- Pulls the slider that closes two fingers of a prosthetic hand.
- Datum: inner face of the motor plate; z along the axis toward the fingers.
- Ball bearings of 3 mm bore at z = -4 to -1.5 and 58.6 to 61.1; a thrust ball bearing of 3 mm bore at z = 53.5 to 57.
- Gear: 3 mm bore, z = -11 to -4.4, with a set screw at z = -8.9 that needs a flat 1.1 mm from the axis.
- Slider: bronze; its nut is 6 mm long and cut to suit. The nut's top travels from z = 52.8 to 31.1, within 2 s. Below the nut, the slider's bore is 4.3 mm.
- Drive: 1010 rpm, 0.052 N m at peak.
- Pull toward the fingers: 110 N driven, about 555 N held in a knock. It must not turn back under load.
- Greased, under a cover; 20 a year.

Speed and locking pull the pitch in opposite directions. A standard M4 thread of 0.7 mm pitch moves 11.8 mm/s at 1010 rpm, so 21.7 mm takes 1.84 s. Its slope is only 3.6°, less than the friction angle of greased steel on bronze, so the load cannot turn it. I reckon with 0.47 N mm of torque a newton: 110 N takes 52 N mm, all that the drive has.

The pull goes into a shoulder at z = 53.5, against the thrust bearing. In a knock the thread's core of 7.7 mm² bears 555/7.7 = 72 MPa.

Only 31 mm below that shoulder is threaded, enough for the nut at both ends of its travel. The rest stays plain at 4 mm and clears the slider's bore. The journals are 2.98 mm, for bearings held by retaining compound, and the lower one has the flat.

The screw is turned from 303 bar, which cuts easily and resists rust. The journals are cut close to the collet and the thread against a centre, as the screw is long and thin.

CAD program (CadQuery, mm):

```python
"""Lead screw."""

import cadquery as cq

LEAD = 0.3  # lead-in chamfer of seats and shaft ends

FLANGED_BEARING = (3, 6, 2.5)  # MF63
THRUST_BEARING = (3, 8, 3.5)  # F3-8M
BOND = 0.02
JOURNAL_D = FLANGED_BEARING[0] - BOND
SHAFT_FLAT = 1.1
PLATE_T = 4
GEAR_Z = (-7.4, -4.4)
HUB_END = -11
SCREW_D = 4
SCREW_ROOM = 57
SCREW_WALL = 3.5
SCREW_SHOULDERS = (-PLATE_T + FLANGED_BEARING[2], SCREW_ROOM - THRUST_BEARING[2])
SCREW_TOP = SCREW_ROOM + SCREW_WALL + 0.9

# (diameter, z)
SCREW_PROFILE = [
    (0, HUB_END),
    (JOURNAL_D - 2 * LEAD, HUB_END),
    (JOURNAL_D, HUB_END + LEAD),
    (JOURNAL_D, SCREW_SHOULDERS[0]),
    (SCREW_D - 0.4, SCREW_SHOULDERS[0]),
    (SCREW_D, SCREW_SHOULDERS[0] + 0.2),
    (SCREW_D, SCREW_SHOULDERS[1] - 0.2),
    (SCREW_D - 0.4, SCREW_SHOULDERS[1]),
    (JOURNAL_D, SCREW_SHOULDERS[1]),
    (JOURNAL_D, SCREW_TOP - LEAD),
    (JOURNAL_D - 2 * LEAD, SCREW_TOP),
    (0, SCREW_TOP),
]


def make_lead_screw():
    screw = (
        cq.Workplane("XZ")
        .polyline([(d / 2, z) for d, z in SCREW_PROFILE])
        .close()
        .revolve(360, (0, 0, 0), (0, 1, 0))
    )
    flat = cq.Workplane("XY", origin=(-3, -3, HUB_END)).box(
        3 - SHAFT_FLAT, 6, GEAR_Z[0] - HUB_END, centered=False
    )
    return screw.cut(flat)


result = make_lead_screw()
```
